Renters change a drone's batteries by hand through this door, which closes the side of a bay 232 mm long and 113 mm high. Measured from the bay floor and the middle of its length, a hinge along the sill has its pin 4.5 mm below the floor and M3 holes 8.5 mm up, at 0 and 74 mm each side; corner posts have M3 threads 98 mm up and 110.5 mm each side; and 5 mm battery leads come out near 30 mm each side, between 44 and 74 mm up, to plugs, 13 mm wide along the bay, that hang 44 mm outside. In a hard landing each of two batteries may press on it with 110 N through a pad about 60 mm up, and the bay needs some air; 100 doors are made a year.

Live leads cross this door's edges, so I want a sheet that insulates. Phenolic laminate, 2.5 mm thick, does that and can be routed in one setting.

The door must open while the leads stay where they are. Two slots, 20 mm wide and open at the top, run down to 38.5 mm above the floor, below the lowest lead. The door then swings down past leads and plugs.

It is 232 mm long and 108.8 mm high. That leaves 0.2 mm at the sill and a 4 mm gap under the deck, through which the bay breathes.

Three 3.4 mm holes take the hinge. In the top corners, 5.6 mm holes hold the ferrules of captive thumb screws that reach the posts' threads, so no tool is needed and nothing gets lost. With the batteries pressing about 60 mm up, the top takes a little over 60 per cent of the load, or about 70 N a screw, which is little for M3.

The model, in build123d:

```python
"""Battery door. The right side of the bay; it stops short of the deck, where the bay breathes, and swings past the packs' leads and plugs.
X runs along the bay from the middle of its length, Y up from 56.5 mm above its floor, and Z outward from the door's inner face."""

from build123d import *

M3_CLEAR = 3.4
ARM_Z = 435  # arm axes above the feet
DECK_T = 2.5
PANEL_T = 1.5
DECK_GAP = 40  # between the plates
DECK_LOW = ARM_Z - DECK_GAP / 2 - DECK_T
BOX_L = 232
FLOOR_Z = 297  # underside of the battery bay
POST = 8  # square corner posts
SEAM = 0.2  # left at a panel's edge
POST_Y = (BOX_L - POST) / 2 - PANEL_T
BAY_Z = FLOOR_Z + DECK_T
BAY_H = DECK_LOW - BAY_Z
SIDE_SCREW_IN = 15  # from the ends of a post
HINGE_SCREWS = (-74, 0, 74)
HINGE_SCREW_IN = 13
DOOR_T = 2.5
DOOR_SLOT = 4  # over the door
LEAD_SLOT = (20, 338)  # width and foot of the door's slots for the packs' leads
FERRULE_D = 5.6  # of a captive screw, in the door
HINGE_Z = FLOOR_Z - 2
HOLDER_X = 148  # the two plugs hang outside the door, with finger room all round
HOLDER_Y = 30


def corners(width, length, x=0, y=0):
    return [(x + i * width / 2, y + j * length / 2) for i in (-1, 1) for j in (-1, 1)]


HOLDERS = [(HOLDER_X, -HOLDER_Y), (HOLDER_X, HOLDER_Y)]
LOWER_SIDE_HOLES = corners(2 * POST_Y, BAY_H - 2 * SIDE_SCREW_IN)
BAY_MID = BAY_Z + BAY_H / 2
DOOR_HINGE_HOLES = [(x, HINGE_Z + HINGE_SCREW_IN - BAY_MID) for x in HINGE_SCREWS]
DOOR_CATCHES = [(y, z) for y, z in LOWER_SIDE_HOLES if z > 0]

with BuildPart() as door:
    with BuildSketch():
        with Locations((0, (SEAM - DOOR_SLOT) / 2)):
            RectangleRounded(BOX_L, BAY_H - DOOR_SLOT - SEAM, 1)
        with Locations(*DOOR_HINGE_HOLES):
            Circle(M3_CLEAR / 2, mode=Mode.SUBTRACT)
        with Locations(*DOOR_CATCHES):
            Circle(FERRULE_D / 2, mode=Mode.SUBTRACT)
        with Locations(*[(y, BAY_H / 2) for _, y in HOLDERS]):
            SlotOverall(2 * (DECK_LOW - LEAD_SLOT[1]), LEAD_SLOT[0], rotation=90, mode=Mode.SUBTRACT)
    extrude(amount=DOOR_T)

result = door.part
```
